A brush unit in a floor robot rocks on two 4.2 mm pins that lie in open-topped saddles. Something has to keep the pins in.

Take the midpoint between the pins as datum, x along their axis. The pins reach from x ±17.5 to the unit's arms, whose inner faces are at ±22 and swing up to 7°. The saddles' tops lie 2.3 mm above the pins' axis. At the same height are two bosses for 2.2 mm thread-forming screws, at x ±7.

If a sill catches the brush unit, half the full robot's 34 N may push up, so about 9 N on each pin; reckon with 10 N. Dust gets in, and there is no grease. 60,000 a year.

One flat plate covers both saddles, so two screws hold both pins. It is 43 mm long, which leaves 0.5 mm to each arm, and 9 mm wide. Its underside rests on the saddles 0.2 mm above the pins, so it keeps them in without clamping them.

The plate works as two short cantilevers. Each pin pushes about 12.5 mm from its screw: 10 N × 12.5 mm = 125 N·mm. The weakest section is at the 2.5 mm screw hole, 6.5 mm wide and 2 mm thick, where the stress is about 30 MPa. Acetal carries that with a factor of about two, and the pins can rub on it dry.

It is injection moulded with the sprue in the middle, without ribs, so either face can go down. The corners have 2 mm radii.

CAD program (CadQuery, mm):

```python
"""Pivot cap. z = 0 is its underside, 2.3 mm above the pins' axis."""

import cadquery as cq

THIN = 2
SMALL_CLEAR = 2.5
FLOAT_ARM_X = (22, 25)
CAP_SCREW_X = 7

cap = (
    cq.Workplane("XY")
    .box(2 * FLOAT_ARM_X[0] - 1, 9, THIN, centered=(True, True, False))
    .edges("|Z")
    .fillet(2)
    .faces(">Z")
    .workplane(origin=(0, 0, THIN))
    .pushPoints([(CAP_SCREW_X, 0), (-CAP_SCREW_X, 0)])
    .hole(SMALL_CLEAR)
)

result = cap
```
